A tube that leads a cable through the middle of a robot joint and shows the output's angle. Lengths are from the output end.

- Output end: glued into a flange 3 mm thick, with an 11.15 bore. The tube turns with it.
- It runs through a motor shaft of 11.8 bore, which spins round it at up to 3,030 rpm. They mustn't touch.
- Far end: a ball bearing 10 x 15 x 4 starts at 73.5. An encoder ring of 9.975 bore follows, from 77.5 to 81. It is a light press fit, and a puller must get it off again.
- The tube goes in last, from the output side.
- Inside: a 4.2 mm cable with slim plugs, through bushes of 8 mm outside at both ends.
- 60 a year.

The bores round it leave little choice: 11 mm outside gives 0.4 mm a side to the spinning shaft, and 8 mm inside takes the bushes. That is a 1.5 mm wall. I start from stainless tube of that size, which needs no coating that could rub off.

It is sawn to 81 mm. Only the far end needs accuracy, so the last 7.5 mm are turned down and ground to 9.99. The bearing slides on to that, and the encoder ring grips it by 0.015, light enough for a puller. The wall there is still 1 mm.

The step at 73.5 is a stop: the tube is pushed in from the output side until its shoulder meets the bearing. It is then held in line at that end while the glue in the flange sets. A 0.3 mm chamfer leads the end into the bearing.

CAD program (CadQuery, mm):

```python
"""Small cable tube."""

import cadquery as cq

SEAM = 2
ENCODER_T = 3
HUB_H = 11
TRACKS = (10, 15.5)

face = 49.5
out_floor = 2
rear, shield = 6, 3
tube, tube_bearing = (11, 8), (10, 15, 4, 11.4)

out = face + SEAM  # from the port's axis to the next link's mouth
shelf = rear + shield  # top of the end shield
star_z = shelf + 4.5
hub_z = star_z - 0.5
encoder_z = [shelf + z for z in TRACKS]
journal_z = hub_z + HUB_H - tube_bearing[2]
journal = tube_bearing[0] - 0.01  # the cable tube's ground end, g5


def cable_tube_seat():
    """Diameter, start and end of the ground end, which takes the tube's bearing and the output's encoder ring."""
    return journal, out_floor + out + journal_z, out_floor + out + encoder_z[1] + ENCODER_T


(outside, inside), (d, shoulder, end) = tube, cable_tube_seat()

result = (
    cq.Workplane("XY")
    .circle(outside / 2)
    .extrude(shoulder)
    .faces(">Z")
    .workplane()
    .circle(d / 2)
    .extrude(end - shoulder)
    .faces(">Z")
    .edges()
    .chamfer(0.3)
    .faces(">Z")
    .workplane()
    .hole(inside)
)
```
